- Holds the drain fitting against the neck under a drone's spray tank. It is opened by hand, often in wet gloves, to drain the tank and clean the strainer.
- Datum: end face of the neck; heights run up toward the tank.
- Neck: moulded right-hand thread, 5 mm pitch, 80 mm over the crest and 76.4 mm at the core. It has 1.5 turns and begins 4 mm up. The tank's floor lies 18 mm up.
- Drain fitting: flange 76 mm across and 3 mm thick, on a 57 mm body that must be free to turn.
- Rubber ring between flange and neck: 82.2 mm outside, 1.6 mm thick when squeezed. It should stay with the nut when the nut comes off.
- Crop-protection liquid, sun, mud.
- 150 a year.

A hand's grip and a coarse moulded thread decide this nut. I turn it from thick polypropylene tube, which resists the liquid and needs no mould at this number.

It is 94 mm across and 22 mm high, with twelve shallow flutes for wet gloves. The top stops about 5 mm short of the tank's floor.

A 4 mm lip with a 58 mm hole carries the fitting's flange and lets its body turn. Above the lip a relief, 82 mm across and 6.5 mm high, clears the end of the thread. It is slightly smaller than the rubber ring, so the ring sticks there when the nut comes off.

The thread is cut to 77.2 mm inside and 81 mm at its floor. That leaves 0.4 to 0.5 mm of play on the radius for a neck that is moulded, not machined.

The part in CadQuery (millimetres):

```python
"""Ring nut. z = 0 is the shoulder under the fitting's flange, and z runs up toward the tank; the neck's end face lies at z = 4.6."""

import math
import cadquery as cq

LEAD_IN = 0.5
NECK_D = 80
NECK_PITCH = 5
RIDGE_FLANK = 30
RIDGE_FROM = 4
NUT_CORE, GROOVE_FLOOR, GROOVE_SHIFT = 77.2, 1.2, 0.15  # the nut's thread; its groove lies 0.15 below the neck's ridge, so that the upper flanks, which bear the load, are closer
GASKET_SET = 1.6
RING_NUT_D, RING_NUT_H, RING_NUT_LIP = 94, 22, 4
OUTLET_D = 57
OUTLET_FLANGE_T = 3


def tan(degrees):
    return math.tan(math.radians(degrees))


def turned(profile):
    """A solid of revolution from (diameter, position along the axis) corners."""
    return cq.Workplane("XZ").polyline([(d / 2, t) for d, t in profile]).close().revolve(360, (0, 0, 0), (0, 1, 0))


def thread_turns(root_d, tip_d, tip_w, top, turns):
    """Half turns of a right-hand ridge that ends on +x at the level top; it runs on inside root_d."""
    r, tip = root_d / 2 - LEAD_IN, tip_d / 2
    foot = tip_w / 2 + (tip - r) * tan(RIDGE_FLANK)
    path = cq.Wire.makeHelix(NECK_PITCH, NECK_PITCH / 2, r)
    half_turn = (
        cq.Workplane("XZ")
        .polyline([(r, -foot), (tip, -tip_w / 2), (tip, tip_w / 2), (r, foot)])
        .close()
        .sweep(path, isFrenet=True)
        .val()
    )
    return [half_turn.moved(cq.Location((0, 0, top - k * NECK_PITCH / 2), (0, 0, 1), 180 * k)) for k in range(1, round(2 * turns) + 1)]


def neck_groove(length):
    """The thread that runs on a neck whose end lies on z = 0."""
    return thread_turns(NUT_CORE, GROOVE_D, GROOVE_FLOOR, GROOVE_TOP, math.ceil(length / NECK_PITCH) + 1)


def fluted(d, count, r, deep):
    """The round cuts that give a nut of diameter d its grip."""
    return cq.Sketch().parray(d / 2 + r - deep, 0, 360, count).circle(r)


GROOVE_D = NECK_D + 1
RELIEF_D = NECK_D + 2
GROOVE_TOP = GROOVE_SHIFT - RIDGE_FROM + NECK_PITCH / 2
NUT_TOP, NUT_RELIEF = RING_NUT_H - RING_NUT_LIP, 6.5  # from the nut's shoulder
NUT_OUTSIDE = [(RING_NUT_D - 4, -RING_NUT_LIP), (RING_NUT_D, 2 - RING_NUT_LIP), (RING_NUT_D, NUT_TOP - 1), (RING_NUT_D - 2, NUT_TOP)]
NUT_FLUTES = (12, 10, 2)

inside = [(NUT_CORE, NUT_TOP), (NUT_CORE, NUT_RELIEF), (RELIEF_D, NUT_RELIEF), (RELIEF_D, 0), (OUTLET_D + 1, 0), (OUTLET_D + 1, -RING_NUT_LIP)]
nut = turned(NUT_OUTSIDE + inside)

neck_end = cq.Location((0, 0, OUTLET_FLANGE_T + GASKET_SET), (0, 1, 0), 180)
for groove in neck_groove(NUT_TOP - NUT_RELIEF):
    nut = nut.cut(groove.moved(neck_end))

flutes = (
    cq.Workplane("XY", origin=(0, 0, -RING_NUT_LIP))
    .placeSketch(fluted(RING_NUT_D, *NUT_FLUTES))
    .extrude(RING_NUT_H - 6)
)
nut = nut.cut(flutes)

result = nut
```
